Each of a toy crawler's two axles has a last gear that turns its drive shaft. 200,000 a year are needed.

Datum: the housing's first thrust face; distances run along the shaft, in mm.

- Shaft: 3 mm hexagon steel, running right through. The gear must slide on by hand.
- The housing's thrust faces are at 0 and 9.3. The first has a 4.4 mm opening.
- A plain bore 6.2 across runs from 9.3 to 12.0. Another turning part starts at 12.8.
- Driving pinion: 10 teeth, module 0.5, pressure angle 20°, shift +0.3, centre distance 12.1, teeth from 3.5 to 9.1. Ratio 10:38.
- The wheel on the pinion's own shaft, tip radius 8.9, turns from 0.5 to 3.5.
- Torque 83 N mm at stall, both ways; a third of that for long spells.
- Greased, in a closed ABS housing.

The tightest spot is beside the neighbouring wheel, whose tips pass 12.1 − 8.9 = 3.2 mm from the shaft's axis. The hub there is 5.6 mm across and leaves 0.4 mm. The 38 teeth start only beyond that wheel and are 4 mm wide.

At stall they carry 83/9.5 = 8.7 N, about 15 MPa at the root. That suits moulded acetal, which also runs well against the housing.

The hexagon is 3.1 mm across flats, so the gear slides on. It grips over 8 mm of length. The push on its flats passes only 0.77 mm from the axis, so at stall each corner carries 83/(6 × 8 × 0.77), about 2.2 N per millimetre. At acetal's yield of some 60 MPa that takes a strip 0.04 mm wide, so the seat holds. The first 3.8 mm of the bore is round and wider.

Since the shaft doesn't hold the gear endways, the hub's end and a 7.6 mm shoulder run between the thrust faces with 0.4 mm of play. A 6 mm journal turns in the bore and stops 0.8 mm short of the next part.

Both faces of the wheel are dished by 1.1 mm, which leaves a 1.8 mm web.

The part in CadQuery (millimetres):

```python
"""Final gear. z runs along the shaft from the hub's end, which lies 0.2 mm past the housing's first thrust face when the play is shared evenly.
It slides on the hexagon, and the housing's thrust faces place it; its journal stops short of the next turning part, which leaves room for the gate's stub."""

from math import acos, cos, degrees, pi, radians, sin, sqrt, tan
import cadquery as cq

FINE = 0.6
MODULE = 0.5
SHIFT = 0.3
FINAL_Z = 38
SECOND_L = 8.9
FINAL_L = 11.8
FINAL_WHEEL = 4.6
SHAFT_AF = 3
FINAL_HUB = 6


def polar(r, angle):
    return r * cos(radians(angle)), r * sin(radians(angle))


def turned(profile):
    """Revolves a profile of (r, height)."""
    return cq.Workplane("XZ").polyline(profile).close().revolve(360, (0, 0, 0), (0, 1, 0))


def post(d, z0, z1, draft=FINE, lead=0):
    """Round bosses or bores, d across at z0, that narrow toward z1 and may end in a lead-in."""
    tip = d / 2 - abs(z1 - z0) * tan(radians(draft))
    end = [(tip, z1 - lead * (1 if z1 > z0 else -1)), (tip - lead, z1)] if lead else [(tip, z1)]
    return turned([(0, z0), (d / 2, z0), *end, (0, z1)])


def mouth(d, z, way, lead=0.4):
    """The lead-in of a bore that starts at z and runs along way."""
    return turned([(0, z), (d / 2 + lead, z), (d / 2 - lead, z + 2 * lead * way), (0, z + 2 * lead * way)])


def gear(teeth, z0, z1, shift=-SHIFT, module=MODULE):
    """Involute teeth, as arcs, about the angles 360 k / teeth. A wheel's long tips keep the mesh when the bores' play is taken up."""
    pitch = module * teeth / 2
    base, tip, root = pitch * cos(radians(20)), pitch + module * (1.1 + shift), pitch - module * (1.25 - shift)

    def half(r):
        pressure = acos(min(base / r, 1))
        return degrees((pi / 2 + 2 * shift * tan(radians(20))) / teeth + tan(radians(20)) - radians(20) - tan(pressure) + pressure)

    radii = (base, 0.6 * base + 0.4 * tip, tip)
    wheel = cq.Workplane("XY", origin=(0, 0, z0))
    for k in range(teeth):
        angle = k * 360 / teeth
        up, down = ([polar(r, angle + way * half(r)) for r in radii] for way in (-1, 1))
        feet = [polar(root, angle + way * half(base)) for way in (-1, 1)]
        wheel = wheel.lineTo(*feet[0]) if k else wheel.moveTo(*feet[0])
        wheel = (
            wheel.lineTo(*up[0])
            .threePointArc(up[1], up[2])
            .lineTo(*down[2])
            .threePointArc(down[1], down[0])
            .lineTo(*feet[1])
        )
    return wheel.close().extrude(z1 - z0)


def dish(teeth, hub, z, depth, module=MODULE):
    """Cores a wheel's face between hub and rim."""
    rim = module * teeth / 2 - 2.2
    return turned([(hub, z), (hub + 0.2, z + depth), (rim - 0.2, z + depth), (rim, z)])


def hex_seat(depth, fit):
    """Takes the shaft over the last 8 mm of its depth."""
    hexagon = (
        cq.Workplane("XY", origin=(0, 0, depth - 8))
        .polygon(6, 2 * (SHAFT_AF + fit) / sqrt(3))
        .extrude(8)
    )
    return (
        post(SHAFT_AF + 0.8, 0, depth - 8)
        .union(hexagon)
        .union(mouth(SHAFT_AF - 0.1, depth - 8.01, 1, lead=0.35))
    )


result = (
    gear(FINAL_Z, FINAL_WHEEL, SECOND_L - 0.3)
    .union(post(FINAL_HUB - 0.4, FINAL_WHEEL, 0, lead=0.2))
    .union(post(FINAL_HUB + 1.6, SECOND_L - 0.3, SECOND_L))
    .union(post(FINAL_HUB, SECOND_L, FINAL_L, lead=0.3))
    .cut(dish(FINAL_Z, 3.9, FINAL_WHEEL, 1.1))
    .cut(dish(FINAL_Z, 4, SECOND_L - 0.3, -1.1))
    .cut(hex_seat(FINAL_L, 0.1))
)
```
